The lift arm of a window regulator turns on this piece, which also takes a counterbalance spring's torque of up to 6.9 Nm into the arm. Heights are from the arm's front face: the arm is 2.5 mm thick; a fixed plate has an 18.2 mm bore with its faces at 0.1 and 6.1 mm; and the spring's inner leg, 2 mm strip, lies across the axis from 7.9 to 19.9 mm, reaching 7 mm to one side, inside a first coil that leaves 17.9 mm. Another arm passes 8 mm behind the lift arm, stall puts 2.7 kN across the bore, the door is wet, and 100,000 are needed a year.

One headed piece can be axle, thrust face and spring anchor. I take C10C, which heads well and stays soft enough to stake.

The journal is 18 mm, 0.2 mm under the bore. A 22 mm flange, 1.5 mm thick, sits over the bore's rim with 0.1 mm of float and ends 0.2 mm below the spring. Above it the head is 15 mm across, so it clears the first coil, and a 2.3 mm slot takes the spring's leg.

The torque leaves through an 11 x 8 mm tenon in the arm. An oblong can't turn in its hole, and it goes in only with the slot lying the right way. The slot runs right across the head, though, so the spring's leg would also go in half a turn out: the fixture that winds the spring must take it one way round only. The tenon's end is upset to 16 mm across and 1.2 mm high behind the arm. That holds arm, plate and pivot together and stays well clear of the passing arm. The piece is zinc plated before staking.

The model, in OpenSCAD:

```openscad
// Pivot.
//
// z = 0 lies 3.6 mm in front of the arm's front face, from which the brief measures; the arm is toward -z.

$fn = 96;
eps = 0.01;

PLAY = 0.15;  // on each side of the spring's leg
FLOAT = 0.1;  // at each thrust face
HEAD_D = 15;
JOURNAL_D = 18;
PIVOT_FLANGE = [22, 1.5];
TENON = [11, 8];  // the oblong tenon enters the arm only with the slot right
PIVOT_TAIL = [16, 1.2];  // a tail is the diameter and height of an upset end
SPRING_T = 2;
SPRING_W = 12;
SPRING_Z = 4.3;
SLOT_W = SPRING_T + 2 * PLAY;
SPRING_TOP = SPRING_Z + SPRING_W;
BOSS_Z = -3.5;
BEARING_TOP = 2.5;
ARM_T = 2.5;
PANEL_Z = BOSS_Z - FLOAT;  // level of the arm's front face

// A solid of revolution from [radius, z] points.
module turned(profile) {
    rotate_extrude()
        polygon(concat(
            [[0, profile[0][1]]],
            profile,
            [[0, profile[len(profile) - 1][1]]]
        ));
}

// The head that riveting leaves under level z.
module upset(size, z) {
    d = size[0];
    h = size[1];
    r = h / 2;
    translate([0, 0, z])
        turned(concat(
            [for (a = [-90 : 3.75 : 0]) [d / 2 - r + r * cos(a), r - h + r * sin(a)]],
            [[d / 2, 0]]
        ));
}

HEAD_Z = BEARING_TOP + FLOAT + PIVOT_FLANGE[1];
PIVOT = [
    [JOURNAL_D / 2, PANEL_Z],
    [JOURNAL_D / 2, BEARING_TOP + FLOAT],
    [PIVOT_FLANGE[0] / 2, BEARING_TOP + FLOAT],
    [PIVOT_FLANGE[0] / 2, HEAD_Z],
    [HEAD_D / 2, HEAD_Z],
    [HEAD_D / 2, SPRING_TOP - 0.6],
    [HEAD_D / 2 - 0.6, SPRING_TOP]
];

// The pivot with a tenon of that size and length, which carries the spring's torque into the lift arm.
// The tenon runs eps into the solids at both of its ends.
module pivot_stem(tenon, length) {
    difference() {
        union() {
            turned(PIVOT);
            translate([-tenon[0] / 2, -tenon[1] / 2, PANEL_Z - length - eps])
                cube([tenon[0], tenon[1], length + 2 * eps]);
        }
        translate([-HEAD_D, -SLOT_W / 2, SPRING_Z])
            cube([2 * HEAD_D, SLOT_W, SPRING_W + eps]);
    }
}

module pivot() {
    union() {
        pivot_stem(TENON, ARM_T);
        upset(PIVOT_TAIL, PANEL_Z - ARM_T);
    }
}

pivot();
```
